Load path first: this frame carries everything between the hip's yaw drive and the left knee of a 35 kg running robot. Peaks are 140 N m at the knee, 70 N m of twist, and 1 kN along the leg.

Datum: a point on the yaw axis, 30 mm above the yaw drive's output face; x forward, y outward, z up.
- Yaw output, at z = -30, facing down: 28 mm pilot, six M4 threads and a 4 mm dowel on a 40 mm circle. The leg's cable comes through its centre.
- Knee drive: 90 mm diameter, 57 long, axis along y at x = -30, z = -212. Output face at y = 31. Its back has six M4 threads on an 84 mm circle; its socket points up and forward. It runs hot, and goes in after the frame is hung.
- Blower, 40 x 40 x 10, to blow down onto the knee drive. Two M3 screws hold it, 32 mm apart at its outlet end.
- Cover: leaves 41 mm radius round the yaw axis down to z = -90. Two M3 screws hold it to the back of the frame, at y = 0, z = -54 and -82.

Quantity 40 a year.

I mill a channel from 7075-T6 that runs into a drum round the knee drive. Aluminium also spreads the drive's heat, and 40 a year rules out casting tools.

The channel is 64 mm deep fore and aft and 50 mm wide, which just fits the cover's round. It is open to the inside, so cable and blower go in from there; its 56 mm clear width takes the 40 mm blower. Walls are 4 mm and the web is 3. Twist is the hard case for an open section: 70 N m gives about 106 MPa of shear, against a shear yield near 290.

The drum is 96 mm outside on a 90.04 mm bore. A 7 mm plate holds the drive by its back, and a window faces the socket.

The top flange is 8 mm thick. Its six cap screws are tightened from below with a straight driver. For five of them it passes through the empty drum, in holes of 5.2 mm; for the foremost it passes in front of the drum, in one of 3.8 mm.

The part in CadQuery (millimetres):

```python
"""Left thigh frame."""

import math
import cadquery as cq

YAW_X = 30
THIGH = 212
PLAY = 0.04
CLEARANCE = {4: 4.5}

LARGE = dict(d=90, length=57, mount=(84, 6, 4), chamber=76, window=23)
MEDIUM = dict(output=(40, 6, 4), pilot=28, dowel=4)
SPIGOT = 2  # length of a link's pilot
KNEE_Y = 31
DRUM = 48
YAW_DROP = 30  # the hip yaw drive's output face lies so far below the origin
KNEE_WINDOW = 55
BLOWER_BOLTS = [(16, -16), (16, 16)]
THIGH_BEAM, DRIVER_HOLES = 32, {"thigh": 5.2, "before the drum": 3.8}  # half depth of the thigh's channel; holes for a straight driver
ANCHORS = [(0, -54), (0, -82)]


def outline(*points):
    """A flat face through the corners; a third number rounds that corner."""
    sketch = cq.Sketch().polygon([p[:2] for p in points + points[:1]])
    for p in points:
        if len(p) > 2:
            corner = cq.selectors.NearestToPointSelector((p[0], p[1], 0))
            sketch = sketch.vertices(corner).fillet(p[2]).reset()
    return sketch


def at_junction(edge):
    """Whether an edge lies where the beam runs into the drum."""
    c = edge.Center()
    return abs(math.hypot(c.x + YAW_X, c.z + THIGH) - DRUM) < 0.01 and c.z > 10 - THIGH


def make_left_thigh_frame():
    """A channel, open to the inside, from the hip yaw flange to the drum of the knee drive, whose heat it spreads."""
    back, top, half = KNEE_Y - LARGE["length"] - 7, -YAW_DROP - 1, THIGH_BEAM
    window = math.radians(KNEE_WINDOW)
    knee = cq.Workplane(cq.Plane(origin=(-YAW_X, back, -THIGH), xDir=(math.cos(window), 0, math.sin(window)), normal=(0, -1, 0)))
    flange = cq.Workplane("XY", origin=(0, 0, -YAW_DROP))
    blower = cq.Workplane(cq.Plane(origin=(3, 22, -84), xDir=(0, 0, -1), normal=(0, -1, 0)))

    # the beam, run into the drum with the hollow corners rounded
    beam = outline((half, top), (half, -130, 60), (10, -200), (-13.5, -200), (-13.5, -142, 20), (-half, -99, 20), (-half, top))
    part = (
        cq.Workplane("XZ", origin=(0, 25, 0))
        .placeSketch(beam)
        .extrude(50)
        .moveTo(-YAW_X, -THIGH)
        .circle(DRUM)
        .extrude(50)
        .edges("|Y")
        .filter(at_junction)
        .fillet(7)
    )
    part = part.union(knee.circle(DRUM).extrude(back - 25))
    part = part.union(flange.circle(24).extrude(-1))

    # the channel
    channel = outline((half - 4, top - 7, 4.3), (half - 4, -130, 56), (14, -173, 7), (-5, -154, 7), (-5, -136, 3), (-16, -125, 7), (4 - half, -98, 16), (4 - half, top - 7, 4.3))
    part = part.cut(cq.Workplane("XZ", origin=(0, 22, 0)).placeSketch(channel).extrude(47))

    # the seat of the knee drive: a sleeve round it, with room for the sockets
    part = part.cut(knee.workplane(offset=-7).circle((LARGE["d"] + PLAY) / 2).extrude(-60))
    part = part.cut(knee.circle((LARGE["chamber"] - 4) / 2).extrude(-8.2))
    pitch, count, m = LARGE["mount"]
    part = (
        part.copyWorkplane(knee)
        .polarArray(pitch / 2, 180 / count, 360, count)
        .cskHole(CLEARANCE[m], 2 * 1.12 * m, 90)
    )
    part = part.cut(knee.center(44, 0).rect(48, LARGE["window"]).extrude(back + 16).edges("|Y").fillet(5))

    # the seat on the hip yaw drive's output: pilot, screws, cable hole and dowel
    pitch, count, m = MEDIUM["output"]
    part = part.union(flange.circle((MEDIUM["pilot"] - PLAY) / 2).extrude(SPIGOT))
    part = part.cut(flange.polarArray(pitch / 2, 0, 360, count).circle(CLEARANCE[m] / 2).extrude(-8))
    part = part.cut(flange.workplane(offset=SPIGOT).circle((MEDIUM["pilot"] - 6) / 2).extrude(-8 - SPIGOT))
    part = part.cut(flange.moveTo(0, -pitch / 2).circle((MEDIUM["dowel"] + 0.05) / 2).extrude(-3.5))

    # the driver passes through the empty drum
    driver = flange.workplane(offset=-20)
    part = part.cut(driver.polarArray(pitch / 2, 60, 240, 5).circle(DRIVER_HOLES["thigh"] / 2).extrude(-220))
    part = part.cut(driver.moveTo(pitch / 2, 0).circle(DRIVER_HOLES["before the drum"] / 2).extrude(-220))

    # screw holes for the blower and the anchors
    part = part.cut(blower.pushPoints(BLOWER_BOLTS).circle(1.5).extrude(-6))
    part = part.cut(cq.Workplane("YZ", origin=(-half, 0, 0)).pushPoints(ANCHORS).circle(1.5).extrude(6))
    return part


result = make_left_thigh_frame()
```
